- Keeps each rear wheel of a small trike from sliding off its axle; at the nose, one at each end keeps the axle itself in place.
- The steel axle is 5.94 mm across. Past the rear wheel's last washer, or at the nose past the end of an 8 mm tube, 7 mm of it is left.
- A flat on the axle, 0.5 mm deep, runs from 1.5 to 6.5 mm from the axle's end.
- The washer is 12 mm outside with a 6.4 mm hole.
- Sideways load comes in skewed landings on grass. Vibration is constant.
- The pilot takes wheels off at the field with one small key.
- Must not rust. 48 a year.

A set screw on the axle's flat suits both the key and the vibration: if the screw loosens a little, its tip still meets the step at the end of the flat, and the collar stays on. I centre one M3 screw in a 6 mm long collar. With the collar against the washer, the screw stands 4 mm from the axle's end, in the middle of the flat, and 1 mm of axle shows.

The outside is 12 mm, the same as the washer, so the washer is backed over nearly its whole face. It also leaves a 3 mm wall, six turns of M3 thread.

Free-cutting brass turns quickly from bar and doesn't rust; it is nickel plated. The bore is reamed to 6 mm, a close slide on the axle, so the screw doesn't pull the collar crooked. Both ends are chamfered 0.5 mm.

The part in build123d (millimetres):

```python
"""Wheel collar."""

from build123d import *

AXLE_D = 6
COLLAR_L = 6
WHEEL_COLLAR = (12, AXLE_D)
SET_SCREW_D = 3
LEAD_IN = 0.5
UP = (Align.CENTER, Align.CENTER, Align.MIN)
CUT = Mode.SUBTRACT


def aim(origin, z_dir, x_dir=None):
    return Plane(origin, x_dir=x_dir, z_dir=z_dir).location


def boss(d, start, end, mode=Mode.ADD):
    """A round boss, or with CUT a hole, from one point to another."""
    way = Vector(end) - Vector(start)
    with Locations(aim(start, way)):
        Cylinder(d / 2, way.length, align=UP, mode=mode)


def collar(outside, bore):
    with BuildPart() as part:
        Cylinder(outside / 2, COLLAR_L)
        chamfer(part.edges().filter_by(GeomType.CIRCLE), LEAD_IN)
        Hole(bore / 2)
        boss(SET_SCREW_D, (0, 0, 0), (outside, 0, 0), CUT)
    return part.part


result = collar(*WHEEL_COLLAR)
```
